- Keeps rug edges and cords out of a robot's sweeping roller; it spans the suction mouth from front to rear.
- Datum: z up from the floor, y rearward from the body's centre. Sizes in mm.
- Guard frame: a plate from z 10 to 12.2, which can hold this part at y 12.2 and y 52.2. At y 12.2 a boss under the plate reaches down to z 7.6, and there is 1.6 of room above the plate; at y 52.2 it is open above.
- Roller: axis at y 35, z 18.5. Its blades are notched over a width of 6, down to radius 12.1.
- Stay at least 4 above the floor.
- A rug presses up with about 3 N. Wet dirt and grit.
- It must not come loose in use.
- 100,000 a year, two in each robot.

The part has to be slim, so that it blocks neither dirt nor blades, yet stiff over 40 mm. Stainless 304 wire does that and needs no coating against wet dirt.

I choose 1.2 mm. With 3 N in the middle and the ends free to tilt, it bends 0.2 mm, at 30 N mm / 0.17 mm³ = 177 MPa. A 0.8 mm wire would bend about 1 mm and touch the roller, as there would be only 0.8 mm between them.

It is a staple: a straight run at z 5.2, whose underside is 4.6 mm off the floor, and two legs with bends of 1.8 mm radius. The legs go up through the frame. Their ends are then folded over by 2.5 mm, one forward and one rearward, so the wire cannot drop out and needs no other part. The folded ends reach z 13.5 and fit the room above the plate.

The folds only keep the wire from falling. When a rug presses up, the front end stops after 0.3 mm, but nothing except friction holds a plain rear leg: its bend starts 3 mm under the plate, and the blades are only 0.6 mm above the wire. So the rear leg is pinched flat over a length of 2 mm, to 1.6 mm wide, sideways, and 0.8 mm thick. The top of the flat is at z 9.8. It cannot pass its 1.26 mm hole, and stops the leg after 0.2 mm. The middle then rises 0.25 mm and bends 0.2 mm, which leaves 0.15 mm to the blades.

The model, in OpenSCAD:

```openscad
// Guard wire. A staple; its legs pass through the guard and are then bent over.

$fn = 96;

Z_FLOOR = 10;
WIRE_D = 1.2;
WIRE_Z = 5.2;
WIRE_Y0 = 12.2;
WIRE_Y1 = 52.2;
WIRE_BEND = 1.8;
WIRE_FOOT = 2.5;  // its ends are bent over inside the guard
WIRE_FOLD = 0.8;
PINCH_W = 1.6;  // flat on the rear leg, and its top, just under the guard
PINCH_T = 0.8;
PINCH_L = 2;
Z_PINCH = 9.8;
GUARD_T = 2.2;
WIRE_TOP = Z_FLOOR + GUARD_T + WIRE_D / 2 + 0.1;

// Stations [y, z, heading] along a bend about [y, z], from heading a0 to a1
function bend(y, z, r, a0, a1, n = $fn / 4) =
    let (s = sign(a1 - a0))
    [for (i = [0:n])
        let (a = a0 + (a1 - a0) * i / n)
        [y + s * r * sin(a), z - s * r * cos(a), a]];

path = concat(
    [[WIRE_Y0 - WIRE_FOOT, WIRE_TOP, 0]],
    bend(WIRE_Y0 - WIRE_FOLD, WIRE_TOP - WIRE_FOLD, WIRE_FOLD, 0, -90),
    bend(WIRE_Y0 + WIRE_BEND, WIRE_Z + WIRE_BEND, WIRE_BEND, -90, 0),
    bend(WIRE_Y1 - WIRE_BEND, WIRE_Z + WIRE_BEND, WIRE_BEND, 0, 90),
    bend(WIRE_Y1 + WIRE_FOLD, WIRE_TOP - WIRE_FOLD, WIRE_FOLD, 90, 0),
    [[WIRE_Y1 + WIRE_FOOT, WIRE_TOP, 0]]
);

// Round wire of diameter d along the stations of a path in the YZ plane
module round_wire(path, d) {
    n = $fn;
    last = len(path) - 1;
    polyhedron(
        points = [for (p = path, i = [0:n - 1])
            let (t = 360 * i / n, u = d / 2 * cos(t), v = d / 2 * sin(t))
            [u, p[0] - v * sin(p[2]), p[1] + v * cos(p[2])]],
        faces = concat(
            [[for (i = [n - 1:-1:0]) i]],
            [for (k = [0:last - 1], i = [0:n - 1])
                let (j = (i + 1) % n)
                [k * n + i, k * n + j, (k + 1) * n + j, (k + 1) * n + i]],
            [[for (i = [0:n - 1]) last * n + i]]
        ),
        convexity = 6
    );
}

module slot(w, t) {
    hull()
        for (x = [-1, 1])
            translate([x * (w - t) / 2, 0])
                circle(d = t);
}

union() {
    difference() {
        round_wire(path, WIRE_D);
        // the rear leg is pinched too wide for its hole, so that a rug cannot push it up
        translate([-WIRE_D, WIRE_Y1 - WIRE_D, Z_PINCH - PINCH_L])
            cube([2 * WIRE_D, 2 * WIRE_D, PINCH_L]);
    }
    translate([0, WIRE_Y1, Z_PINCH - PINCH_L])
        linear_extrude(PINCH_L)
            slot(PINCH_W, PINCH_T);
}
```
